A drone's spray tank hangs through its frame, and its wide head must rest on the two side rails without sliding; each side needs one support, 4,000 a year. It carries half of a filled tank, up to 270 N when the aircraft climbs at full thrust. Measured from the tank's centre, the rail's flat top runs from 172 to 192 mm out, with M4 threads 182 mm out and 113 mm fore and aft. Below the head the tank's waist is 152 mm out at its middle and 150 mm at 97 mm fore and aft, from where it slants in to 106 mm at 146 mm. The head is 184 mm out at its middle, and its corners slant in too: level with the threads it is only 164 mm out, which leaves room for screw heads. A ledge on the tank, 60 mm long and 168 mm out, has to pass down at the middle when the tank is lowered in. Chemicals will run over it.

The support has to spread the load on the rail and fence the waist in both directions. One piece of 3 mm 5052 sheet does it, laser-cut and bent, with no mould to pay for.

The floor lies on the rail under the tank's head. Four flanges turn down from its inner edge and reach 16 mm below its top face. Two run along the waist's flank and stop it sideways; two shorter ones stand across its slanted corners and stop it fore and aft. Each leaves 1 mm of play, since a plastic tank varies and must drop in by hand.

Between the flank flanges the floor is cut back over 68 mm, so that the 60 mm ledge passes with 4 mm at each end. The bends have a 3 mm inside radius, which 5052-H32 takes without cracking. Tumbling blunts the edges next to the tank before anodising.

The part in build123d (millimetres):

```python
"""Tank seat."""

import math
from collections import namedtuple
from build123d import *

RAIL_X = 192
RAIL_W = 20
RAIL_T = 3
WEB_X = RAIL_X - RAIL_T
WAIST = [(152, 0), (150, 97), (106, 146)]  # half width, and distance fore and aft of the tank's middle
KEEPER_X = 182
LEDGE_L = 60
SEAT_T, SEAT_PITCH, SEAT_PLAY, SEAT_DROP = 3, 226, 1, 10
CLEAR = {2.5: 2.9, 3: 3.4, 4: 4.5, 5: 5.5, 6: 6.6}
UP, DOWN = (0, 0, 1), (0, 0, -1)
SIDES = (1, -1)
Flange = namedtuple("Flange", "start end angle face")


def sin(a):
    return math.sin(math.radians(a))


def cos(a):
    return math.cos(math.radians(a))


def outline(points, radius=0):
    """A polygon; a third number on a point rounds that corner."""
    clockwise = sum(a[0] * b[1] - a[1] * b[0] for a, b in zip(points, [*points[1:], points[0]])) < 0
    with BuildSketch() as sketch:
        Polygon(*[p[:2] for p in (points[::-1] if clockwise else points)], align=None)
        for p in points:
            if r := (p[2] if len(p) > 2 else radius):
                fillet(sketch.vertices().sort_by_distance((p[0], p[1], 0))[0], r)
    return sketch.sketch


def fold(blank, flanges, thickness, radius):
    """Sheet metal: a floor, and flanges that bend up from its edges. A flange lies to the right of its edge."""
    extrude(blank, thickness, dir=UP)
    for flange in flanges:
        start, edge = Vector(flange.start), Vector(flange.end) - Vector(flange.start)
        out = edge.normalized().cross(Vector(UP))
        hinge = Axis(start + Vector(0, 0, thickness + radius), -edge)
        root = Face(Wire.make_polygon([start, start + edge, start + edge + Vector(0, 0, thickness), start + Vector(0, 0, thickness)]))
        revolve(root, hinge, flange.angle)
        leg = Plane(origin=start, x_dir=edge, z_dir=DOWN) * flange.face
        extrude(leg.rotate(hinge, flange.angle), thickness, dir=Vector(UP) * cos(flange.angle) - out * sin(flange.angle))


def pierced(sketch, holes):
    """The sketch less round holes (x, y, diameter)."""
    with BuildSketch() as plate:
        add(sketch)
        for x, y, d in holes:
            with Locations((x, y)):
                Circle(d / 2, mode=Mode.SUBTRACT)
    return plate.sketch


def seat_blank():
    """Lies on a rail, under the tank's head. Its flanges stand round the waist, along its flank and across its corners,
    and the tank's ledge passes down through the notch between them. Drawn upside down, as it is bent."""
    flank, knee, end = (Vector(p) for p in WAIST)
    gap, notch, outer, tip = SEAT_PLAY + 2 * SEAT_T, LEDGE_L / 2 + 4, KEEPER_X + 8, SEAT_PITCH / 2 + 8

    def beside(a, b, *distances):
        way = (b - a).normalized()
        return [tuple(a + way * along + way.cross(Vector(UP)) * gap)[:2] for along in distances]

    side, corner = beside(flank, knee, notch + 6, WAIST[1][1] - 8), beside(knee, end, 8, 30)
    half = [(WEB_X - RAIL_W + RAIL_T - 1, notch, 2), (side[0][0], notch), *side, *corner, (corner[1][0] + 3, corner[1][1] + 3), (corner[1][0] + 12, tip), (outer, tip, 4)]
    floor = pierced(outline(half + [(x, -y, *r) for x, y, *r in reversed(half)]), [(KEEPER_X, s * SEAT_PITCH / 2, CLEAR[4]) for s in SIDES])
    flanges = []
    for a, b in (side, corner):
        leg = outline([(0, 0), (math.dist(a, b), 0), (math.dist(a, b), SEAT_DROP, 3), (0, SEAT_DROP, 3)])
        flanges += [Flange((*b, 0), (*a, 0), 90, leg), Flange((a[0], -a[1], 0), (b[0], -b[1], 0), 90, leg)]
    return floor, flanges, SEAT_T, SEAT_T


def make_folded(floor, flanges, thickness, radius):
    """The seat, bent from its floor and flanges."""
    with BuildPart() as piece:
        fold(floor, flanges, thickness, radius)
    return piece.part


result = make_folded(*seat_blank())
```
